On a fire monitor a small linear actuator slides a sleeve along the nozzle, to change the water from jet to fog. It needs a mount on the aluminium barrel behind the nozzle.

Datum: the barrel's front shoulder, where the nozzle seats, on the barrel's axis.
- The barrel is 78 mm across for 128 mm behind the datum.
- The actuator lies parallel to the barrel, its axis 76 mm above. Its body is 48 mm across, and its flat rear end is 12 mm behind the datum.
- That end has two M5 threads, 10 mm deep, 11 mm to each side of the actuator's axis.
- It pushes and pulls with up to 2,500 N, and must stay in line with the sleeve.
- Constant wetting, with foam concentrate; 20 a year.

The actuator pushes 37 mm above the barrel's surface, so the mount works as a short, stiff cantilever. A flat plate across the barrel does this best. I cut it by laser from 12 mm 5052 aluminium, which welds well to the barrel and stands water.

Welding softens this alloy to a yield of about 90 MPa. Just above the barrel the plate is 65 mm wide, and 2,500 N × 37 mm bends it with about 60 MPa. A plate of 8 mm would see about 130 MPa there and yield.

The plate surrounds the barrel as a ring of 102 mm, with a 78.3 mm hole that slides over it, so the weld can run all round on both faces. From it a tongue 56 mm wide rises to 98 mm. Two 5.8 mm holes take M5 × 20 screws from behind, with 8 mm in the actuator's threads.

The model, in FreeCAD:

```python
"""Actuator bracket. z = 0 is its rear face, 24 mm behind the datum; z runs forward along the barrel's axis, y up to the actuator."""

import math

import FreeCAD as App
import Part
from FreeCAD import Vector

WELD_GAP = 0.3
ELBOW_D = 76
ACTUATOR_UP = 76
BRACKET_T = 12
ACTUATOR_BOLTS = [(-11, ACTUATOR_UP), (11, ACTUATOR_UP)]

RING_R = 51
PANEL_X = 28
PANEL_TOP = ACTUATOR_UP + 22
CORNER_R = 12


def holes(d, spots=((0, 0),)):
    return [Part.makeCylinder(d / 2, BRACKET_T + 2, Vector(x, y, -1)) for x, y in spots]


# Outline: the ring's outer arc, running into the upright panel's sides
join_y = math.sqrt(RING_R**2 - PANEL_X**2)
corner_x = PANEL_X - CORNER_R
corner_y = PANEL_TOP - CORNER_R
mid = CORNER_R * math.sqrt(0.5)

p1 = Vector(-PANEL_X, join_y, 0)
p2 = Vector(PANEL_X, join_y, 0)
p3 = Vector(PANEL_X, corner_y, 0)
p4 = Vector(corner_x, PANEL_TOP, 0)
p5 = Vector(-corner_x, PANEL_TOP, 0)
p6 = Vector(-PANEL_X, corner_y, 0)

outline = Part.Wire([
    Part.Arc(p1, Vector(0, -RING_R, 0), p2).toShape(),
    Part.LineSegment(p2, p3).toShape(),
    Part.Arc(p3, Vector(corner_x + mid, corner_y + mid, 0), p4).toShape(),
    Part.LineSegment(p4, p5).toShape(),
    Part.Arc(p5, Vector(-corner_x - mid, corner_y + mid, 0), p6).toShape(),
    Part.LineSegment(p6, p1).toShape(),
])

actuator_bracket = Part.Face(outline).extrude(Vector(0, 0, BRACKET_T))
actuator_bracket = actuator_bracket.cut(holes(ELBOW_D + 2 + WELD_GAP) + holes(5.8, ACTUATOR_BOLTS))

result = actuator_bracket
Part.show(result)
```
